- One of two side plates that join the joints of a robot thumb's root; 1,000 a year.
- Datum: the lower joint, z toward the tip, y toward the pad.
- It holds three pressed pins: 4.02 mm at the datum, 2.5 mm at z 59.5 (the next joint), and 2 mm at y 2.6, z 56.2 (a link's anchor).
- Between the plates sits an aluminium block, 11 wide, with M2 threads at y −1.9, z 9.5 and at y −2.6, z 35. From z 38.7 to 55.3 it also has a rib behind each plate, in the plate's plane; the rib's front slopes from y −6.6 to y −5, and the plate must clear it.
- The block's lower end, from z 5.6 up, holds a sliding nut in a 9.2 mm bore round y 5.2. The bore is slotted toward the pad, and its side walls are only 0.9 thick; they must not spread.
- Loads: 20 N on a pad 46 beyond the upper joint, and up to 425 N on that joint's pin from the drive, shared by both plates.
- A printed cover closes over the outside.

All the interfaces lie in one plane, so a flat plate is enough. I cut it by laser from 2 mm stainless 304 and finish the holes that hold pins. With no bends or countersinks, the same plate fits left and right.

The outline is a belt round the holes, 8.4 mm wide at the joints and about 11 mm at the upper screw. At the upper screw, the 20 N has an arm of 46 + 24.5 = 70.5 mm. Half of that moment, 0.7 N m, on 37 mm³ is 19 MPa. At the upper joint the drive's 425 N puts 213 N on each plate; on 2.5 × 2 mm that is 43 MPa.

The extra is an ear toward the pad. It reaches y 9.9, flush with the block's face, and runs from z 5.6 up to 11 at its tip and 22 at the plate's middle line. It backs the thin wall of the slotted bore, which would otherwise have to take the nut's side force alone.

The part in build123d (millimetres):

```python
"""Root cheek, drawn flat: x here is the brief's y, y is the brief's z, and z is the thickness, measured from its middle."""

import math
from build123d import *

ROOT = 59.5  # from the lower joint to the upper one
GUIDE_FACE = 4.7
TIP_ANCHOR = (2.6, -3.3)
PIN = 2
PIVOT = 2.5
THUMB_PIN = 4
ROOT_EYE = 4.2
ROOT_SCREW = (5.2, 33.6)
ROOT_ENDS = (5.6, 55.3)
ROOT_SCREWS, CHEEK_T = [(-1.9, 9.5), (-2.6, 35)], 2
CHEEK_EAR = (11, 22)  # on each cheek, to keep the knuckle's slotted guide from spreading: z of its upper edge, at its tip and on the cheek's middle line
ADD = Mode.ADD
CUT = Mode.SUBTRACT


def across(axis, at):
    """The sketch plane square to an axis."""
    return {"x": Plane.YZ.offset(at), "y": Plane.XZ.offset(-at), "z": Plane.XY.offset(at)}[axis]


def along(axis, sketch, start, end, mode=ADD):
    """Extrudes a flat sketch between two stations of an axis."""
    way = {"x": (1, 0, 0), "y": (0, 1, 0), "z": (0, 0, 1)}[axis]
    extrude(across(axis, start) * sketch, amount=end - start, dir=way, mode=mode)


def outline(points):
    """A polygon; a corner with a third number is rounded to that radius."""
    with BuildSketch(mode=Mode.PRIVATE) as shape:
        flat = [p[:2] for p in points]
        area = sum(a[0] * b[1] - a[1] * b[0] for a, b in zip(flat, flat[1:] + flat[:1]))
        Polygon(*(flat if area > 0 else flat[::-1]), align=None)
        for p in points:
            if len(p) > 2:
                fillet(shape.vertices().sort_by_distance((p[0], p[1], 0))[0], p[2])
    return shape.sketch


def discs(*circles):
    """Circles (u, v, diameter)."""
    with BuildSketch(mode=Mode.PRIVATE) as shape:
        for u, v, d in circles:
            with Locations((u, v)):
                Circle(d / 2)
    return shape.sketch


def belt(*circles):
    """The outline that a belt makes round circles (u, v, radius), given anticlockwise."""
    touch = []
    for (u0, v0, r0), (u1, v1, r1) in zip(circles, circles[1:] + circles[:1]):
        touch.append(math.atan2(v1 - v0, u1 - u0) - math.acos((r0 - r1) / math.hypot(u1 - u0, v1 - v0)))
    on = lambda c, a: (c[0] + c[2] * math.cos(a), c[1] + c[2] * math.sin(a))
    with BuildSketch(mode=Mode.PRIVATE) as shape:
        with BuildLine():
            for k, c in enumerate(circles):
                wrap = (touch[k] - touch[k - 1]) % math.tau
                ThreePointArc(on(c, touch[k - 1]), on(c, touch[k - 1] + wrap / 2), on(c, touch[k]))
                Line(on(c, touch[k]), on(circles[(k + 1) % len(circles)], touch[k]))
        make_face()
    return shape.sketch


def flat_link(shape, eyes, thick):
    with BuildPart() as part:
        along("z", shape, -thick / 2, thick / 2)
        along("z", discs(*eyes), -thick, thick, CUT)
    return part.part


foot, front = ROOT_ENDS[0], ROOT_SCREW[0] + GUIDE_FACE
ear = outline([(0, 0), (ROOT_EYE, 0), (ROOT_EYE, foot, 2), (front, foot, 1), (front, CHEEK_EAR[0], 3), (0, CHEEK_EAR[1])])
shape = belt((0, 0, ROOT_EYE), (TIP_ANCHOR[0], ROOT + TIP_ANCHOR[1], 2.4), (0, ROOT, 4.2), (*ROOT_SCREWS[1], 4)) + ear
eyes = [(0, 0, THUMB_PIN), (0, ROOT, PIVOT), (TIP_ANCHOR[0], ROOT + TIP_ANCHOR[1], PIN), *[(y, z, 2.1) for y, z in ROOT_SCREWS]]

result = flat_link(shape, eyes, CHEEK_T)
```
